The rear of a robot's shoulder joint, with its drive board, needs a cover that a fitter can take off on site.
- Datum: the joint's centre, z toward the cover.
- The housing's rim lies in a plane tilted 23° that crosses the axis at z = 76 and is highest at 0°. A foam gasket there is to be squeezed to 1.35.
- The housing's outline, Ø186 at z = 0, narrows toward the rear; the cover continues it.
- Three steel pillars, 5.5 across flats with M3 threads, end at z = 130.6 on Ø78, at 60°, 180° and 300°.
- The Ø124 board's upper face is at z = 110.6, with plugs on it and leads round its edge.
- Screw heads must be out of sight, under a self-adhesive film 0.5 thick.
- People lean on it and bump into it. IP54. 500 a year.

A bump on the cover should go down the steel pillars and not bend the board, so the screws sit there and the rim only presses the gasket. The shape is a deep shell with a 3 mm wall, moulded in ABS. It ends at z = 147 with a well-rounded edge. Its sides narrow toward the end, which gives the mould its draft.

The end face has a rounded square dish, 4 deep with a floor 104 across, so the film's edge is protected from rubbing. From the dish, three bosses reach down to the pillars. Their wells are Ø6.6 for an M3 head, with 2.5 mm of plastic below it. The bosses overlap the pillars by 2 mm and find them blind. The dish's inside corners are rounded at 1.5, half the wall, which lowers the stress there when the cover is knocked.

CAD program (FreeCAD, mm):

```python
"""Shoulder cap."""

import math

import FreeCAD as App
import Part
from FreeCAD import Vector


CLEARANCE = {2: 2.4, 2.5: 2.9, 3: 3.4, 4: 4.5, 5: 5.5, 6: 6.6}


class SHOULDER_SEAM:
    r = 90


BOARD_T = 1.6
PILLAR_ANGLES = (60, 180, 300)


class ARM_BOARD:
    pillars, pillar = 39, 12


GASKET_SQUEEZED = 1.35
CAP_FLOOR = 2.5
CAP_PILOT = 2
CAP_WELL = 3.3
CAP_FILLET = 1.5


class RING:
    h = 7


class SHOULDER:
    """One size of joint; the levels of its stack follow from the sizes of its parts."""

    seam, board = SHOULDER_SEAM, ARM_BOARD
    front, top, belly, crown, edge, rim, slant = -96, 147, 93, 85, 10, 76, 23
    dish, dish_slope, dish_depth = 57, 5, 4
    cap_wall, bulkhead_t, lead_room, plate_t = 3, 21, 8, 11
    gear_seat = -48
    stack_l, winding_l = 50, 6.5
    brake_l = 23
    bell_t = 8
    cap_pillar = 20

    bulkhead = gear_seat + bulkhead_t
    stack = bulkhead + 2 + winding_l
    stack_end = stack + stack_l
    sleeve_end = stack_end + winding_l + lead_room
    brake = sleeve_end + plate_t
    motor_ring = brake + brake_l + 1
    encoder_plate = motor_ring + RING.h + 1
    bell_top = encoder_plate + bell_t
    board_z = bell_top + board.pillar
    cap_seat = board_z + BOARD_T + cap_pillar


ORIGIN, Z = Vector(0, 0, 0), Vector(0, 0, 1)


def on_circle(radius, z, angles):
    return [App.Placement(ORIGIN, App.Rotation(Z, a)) * App.Placement(Vector(radius, 0, z), App.Rotation()) for a in angles]


def revolved(points):
    """Solid of revolution about Z from its corners (r, z)."""
    corners = [Vector(r, 0, z) for r, z in points]
    return Part.Face(Part.makePolygon(corners + corners[:1])).revolve(ORIGIN, Z, 360)


def skin(j, z):
    """Radius of the barrel, which is fullest at the branch."""
    end_r, end_z = (j.seam.r, j.front) if z < 0 else (j.crown, j.top - j.edge)
    return j.belly - (j.belly - end_r) * (z / end_z) ** 2


def skin_curve(j, z0, z1, inset=0):
    return [Vector(skin(j, z) - inset, 0, z) for z in (z0 + (z1 - z0) * k / 8 for k in range(9))]


def tangent_arc(start, end, tangent):
    """Arc in the XZ plane that leaves its start along the tangent."""
    chord = end - start
    normal = Vector(-tangent.z, 0, tangent.x).normalize()
    centre = start + normal * (chord.dot(chord) / (2 * chord.dot(normal)))
    outward = ((start + end) * 0.5 - centre).normalize()
    return Part.Arc(start, centre + outward * (start - centre).Length, end).toShape()


def barrel(j, inset=0):
    points = skin_curve(j, j.front, j.top - j.edge, inset)
    spline = Part.BSplineCurve()
    spline.interpolate(points)
    side = spline.toShape()
    shoulder = Vector(j.crown - j.edge - 1, 0, j.top - inset)
    edge = tangent_arc(points[-1], shoulder, side.tangentAt(side.LastParameter))
    ends = Part.makePolygon([shoulder, Vector(0, 0, j.top - inset), Vector(0, 0, j.front), points[0]])
    body = Part.Face(Part.Wire([side, edge] + ends.Edges)).revolve(ORIGIN, Z, 360)
    return body.rotated(ORIGIN, Z, 180)


def rim_plane(j, offset=0):
    slanted = App.Placement(Vector(0, 0, j.rim), App.Rotation(Vector(0, 1, 0), -j.slant))
    return slanted * App.Placement(Vector(0, 0, offset), App.Rotation())


def dish_outline(j, grow, z):
    half = j.dish - j.dish_slope + grow
    flat = 0.3 * j.dish
    edges = []
    for a in (0, 90, 180, 270):
        turn = App.Rotation(Z, a)
        start = turn.multVec(Vector(half, -flat, z))
        end = turn.multVec(Vector(half, flat, z))
        centre = turn.multVec(Vector(flat, flat, z))
        edges.append(Part.makeLine(start, end))
        edges.append(Part.makeCircle(half - flat, centre, Z, a, a + 90))
    return Part.Wire(edges)


def dish(j, inset=0):
    """The sunk, rounded square in the end of a cap."""
    outlines = []
    for z, grow in ((j.top - j.dish_depth, 0), (j.top + j.dish_depth, 2 * j.dish_slope)):
        outlines.append(dish_outline(j, grow + 0.4 * inset, z - inset))
    hollow = Part.makeLoft(outlines, True)
    if not inset:
        bottom = j.top - j.dish_depth
        hollow = hollow.makeFillet(CAP_FILLET, [e for e in hollow.Edges if all(abs(v.Z - bottom) < 1e-3 for v in e.Vertexes)])
    return hollow


def cap_screws(j, z):
    return on_circle(j.board.pillars, z, PILLAR_ANGLES)


def cap_shell(j, plane, pilot=CAP_PILOT):
    """The end of the barrel beyond the plane, with its dish and three sunk bosses that slip over the pillars."""
    floor, foot, roof = j.cap_seat + CAP_FLOOR, j.cap_seat - pilot, j.top - j.dish_depth
    root = (CAP_WELL + 1.7, roof - j.cap_wall)
    boss = revolved([(0, foot), (CAP_WELL + 1.5, foot), root, (root[0] + 0.9, root[1]), (root[0] + 0.9, roof - 1), (0, roof - 1)])
    boss = boss.makeFillet(0.8, [e for e in boss.Edges if isinstance(e.Curve, Part.Circle) and abs(e.Curve.Radius - root[0]) < 1e-4])
    seat = [(CAP_WELL, j.cap_seat), (CAP_WELL + 0.1, foot + 0.4), (CAP_WELL + 0.9, foot - 0.4)]
    well = revolved([(0, roof + 0.2), (CAP_WELL + 0.1, roof + 0.2), (CAP_WELL - 0.1, floor), (CLEARANCE[3] / 2, floor), (CLEARANCE[3] / 2, j.cap_seat), *seat, (0, foot - 0.4)])

    room = barrel(j, j.cap_wall).cut(dish(j, j.cap_wall))
    ceiling = j.top - j.cap_wall
    inner = j.crown - j.edge - 3  # between the dish and the edge of the ceiling
    room = room.makeFillet(CAP_FILLET, [
        e for e in room.Edges
        if all(abs(v.Z - ceiling) < 1e-3 and math.hypot(v.X, v.Y) < inner for v in e.Vertexes)
        and abs(e.CenterOfMass.z - ceiling) < 1e-3])

    # the wall beyond the rim
    skirt = Part.makeBox(400, 400, 300, Vector(-200, -200, -300)).transformed(plane.toMatrix())

    shell = barrel(j).cut(dish(j)).cut(room).cut(skirt)
    places = [p.toMatrix() for p in cap_screws(j, 0)]
    shell = shell.fuse([boss.transformed(m) for m in places]).removeSplitter()
    return shell.cut([well.transformed(m) for m in places]).removeSplitter()


def make_cap(j):
    return cap_shell(j, rim_plane(j, GASKET_SQUEEZED))


result = make_cap(SHOULDER)
Part.show(result)
```
